Inside a hollow, turning spindle a rod works the jaws of an exchangeable hand. It must take hold of the hand's stem and let it go by a quarter turn. Distances run forward from the end face of the actuator's ram.

- Ram: 14 mm diameter, M8 thread 16 deep in its end. It can swivel. Force 4 kN, 5 at peak.
- Spindle: 30 mm bore. A 4 mm pin stands 2 mm into it and must turn the rod. Over the 28 mm stroke the pin passes from 115 to 143.
- Stem: a hammer head 18 × 8 mm, 6 thick, on a 7.5 mm neck. The head is an 18 mm round with two flats, so its ends are curved. Coupled, the head lies at 138 to 144; the stem's collar begins at 150.

The hand is changed by remote control, so the head must enter freely. Light grease, some dust. Three pieces a year.

The rod is turned in 42CrMo4, because its coupling end is small for the force. An M8 thread 13 mm long screws into the ram: 5,000 N on 36.6 mm² is 137 MPa.

From there a 16 mm body widens to a head of 29.9 mm, which the spindle's bore guides. The stem's hammer enters a slot of 19 × 9 mm in the end face, 1 mm larger than itself each way. Behind it a cross window 21 mm wide and 6.5 high gives room to turn.

The hammer then pulls on the 5 mm of steel left in front of the window. Each half is a bridge over 21 mm that carries 2.5 kN on its middle 8 mm: 2,500 × 4.25 / (10.4 × 5² / 6) = 245 MPa. Heat-treated alloy steel stands that; plain stainless 304 yields at about 210.

A groove 4.2 mm wide and 2.5 deep runs along the head to its end. The spindle's pin stays in it over the whole stroke.

The model, in CadQuery:

```python
"""Grip rod. It is screwed to the ram on the bench. The stem's hammer goes through the slot in its end and turns in the window; a pin in the groove turns it with the spindle. The ram's end face lies at z = 343, and z runs forward."""

import cadquery as cq

LEAD = 0.5
CARRIER_Z = 283
GRIP_MOTOR = ((40, 78), (38, 72), (22, 2), (14, 60), (31, 4))
ROD_D = 30
ROD_SOCKET = (452, 492)
HAMMER = (481, 487)

start, (back, end) = CARRIER_Z + GRIP_MOTOR[3][1], ROD_SOCKET
radius = (ROD_D - 0.1) / 2

# turned body, with its lead-in chamfers
rod = (
    cq.Workplane("XZ")
    .polyline([
        (0, start - 13),
        (4 - 0.8, start - 13),
        (4, start - 13 + 0.8),
        (4, start),
        (8 - LEAD, start),
        (8, start + LEAD),
        (8, back - 7),
        (radius, back),
        (radius, end - LEAD),
        (radius - LEAD, end),
        (0, end),
    ])
    .close()
    .revolve(360, (0, 0, 0), (0, 1, 0))
)

# window in which the hammer turns
window_height = HAMMER[1] - HAMMER[0] + 0.5
window = (
    cq.Workplane("XY", origin=(0, 0, HAMMER[0] - 0.5))
    .box(21, 2 * ROD_D, window_height, centered=(True, True, False))
    .edges("|Y")
    .fillet(2.05)
)

# slot through which the hammer enters
slot = (
    cq.Workplane("XY", origin=(0, 0, HAMMER[1] - 2))
    .box(19, 9, end - HAMMER[1] + 2, centered=(True, True, False))
    .edges("|Z")
    .fillet(2.05)
)

# groove for the pin
groove = (
    cq.Workplane("XY", origin=(ROD_D / 2 - 2.5, 0, back - 7))
    .box(ROD_D / 2 + 2.5, 4.2, end - back + 7, centered=(False, True, False))
)

result = rod.cut(window).cut(slot).cut(groove)
```
